Side member of the base frame under a benchtop shaking incubator. It carries one side of the cabinet and ties the front and rear rails together.
- Cabinet underside: flat, 800 mm wide × 555 mm deep. The frame's outer faces are flush with it.
- Front and rear rails: steel tube 50 mm wide × 30 mm high with a 2 mm wall, ends cut at 45°.
- Drive bay: on the right it opens downward to 13 mm from the cabinet's side face, but its cover ends 53 mm from that face. The rail closes the strip between as far as it can and lets the cover drop out past it. One design serves both sides.
- Legs: under the frame's corners, 509 mm apart.
- Load: half of an 82 kg machine, 402 N.
- Surroundings: wiped with detergent and 70% ethanol.
- Quantity: 1200 a year.

The rail has to meet two 50 × 30 mm tubes at the corners, so I use the same tube, sawn from S235 stock, welded and powder-coated. Both ends are mitred at 45°. That makes the outer side 555 mm long and the inner side 455 mm, and each tube closes the open end of the next, so cleaning liquid has no open end to run into.

The 50 mm width also suits the drive bay. It covers all but 3 mm of the strip that the cover leaves open, and so stands clear of the cover's edge.

Strength is ample. With 402 N at the middle of a 509 mm span, the bending moment is 402 × 509 / 4 = 51 000 N mm. The section modulus is about 3000 mm³, which gives 17 MPa. The 2 mm wall matches the neighbouring rails, so both sides of each weld heat alike. The rail has no holes, which leaves two saw cuts as its only machining.

CAD program (OpenSCAD, mm):

```openscad
// Side rail.

$fn = 96;

DEPTH = 555;
RAIL_W = 50;
RAIL_H = 30;
TUBE_WALL = 2;
TUBE_R = 3;
eps = 0.01;

length = DEPTH;

module rounded_rectangle(width, height, r) {
    offset(r = r)
        square([width - 2 * r, height - 2 * r], center = true);
}

// The plan of a bar with both ends mitred: length along its middle, the long side at +y.
module mitres(length, width, angle) {
    more = width * tan(angle);
    polygon([
        [more - length / 2, -width],
        [length / 2 - more, -width],
        [length / 2 + more, width],
        [-length / 2 - more, width]
    ]);
}

intersection() {
    rotate([90, 0, 90])
        linear_extrude(length + 2 * eps, center = true)
            difference() {
                rounded_rectangle(RAIL_W, RAIL_H, TUBE_R);
                rounded_rectangle(RAIL_W - 2 * TUBE_WALL, RAIL_H - 2 * TUBE_WALL, TUBE_R - TUBE_WALL);
            }
    linear_extrude(2 * RAIL_H, center = true)
        mitres(length - RAIL_W, RAIL_W, 45);
}
```
